- Carries a robot's torso through its hollow plastic belt, so that the belt itself bears nothing.
- Datum: the top face of a steel waist plate, powder-coated on both faces, with a 6.6 mm hole.
- Above, at 50.5 mm, is the flat steel head of an M6 rivet nut in the torso, 13 mm across.
- An M6 screw runs from under the plate, through the spacer, into that nut. It clamps with about 4 kN.
- A pull of 100 N on the robot's hands adds about 100 N at the worst screw.
- The belt's holes can be cut to suit, up to 20 mm.
- 900 a year, six to a robot, dry indoor air.

Steel plate, spacer and steel nut head form one solid stack, and no plastic is squeezed that could creep and slacken the screw, provided that the plate is bare where it is clamped. Its powder coat is plastic too, and under the screw's 10 mm head it would bear about 90 MPa. So the plate must be masked round each hole before it is coated, 18 mm across and on both faces. The clamp force, not the robot's weight, is the real load.

Tube of 14 mm outside and 8 mm bore has 104 mm² of section, so 4 kN presses it with 39 MPa. That is far below what 6061-T6 bears. The outside covers the whole 13 mm nut head, and the bore lets the M6 screw through with 1 mm all round.

Only the length of 50.5 mm needs care. All six must match, or the torso leans. The tube is sawn and tumbled to take off the burrs; indoors it needs no coating.

The part in build123d (millimetres):

```python
"""Waist spacer."""

from build123d import *

BELT_Z = (888, 940)
RIVET_NUTS = {4: (6, 9, 1, 10, 4.5), 5: (7, 10, 1, 12, 5.5), 6: (9, 13, 1.5, 14, 6.5)}  # hole, head, its height, length, thread
WAIST_SPACER = (14, 8, BELT_Z[1] - BELT_Z[0] - RIVET_NUTS[6][2])  # outside, bore, length
UP = (Align.CENTER, Align.CENTER, Align.MIN)

with BuildPart() as spacer:
    Cylinder(WAIST_SPACER[0] / 2, WAIST_SPACER[2], align=UP)
    Hole(WAIST_SPACER[1] / 2)

result = spacer.part
```
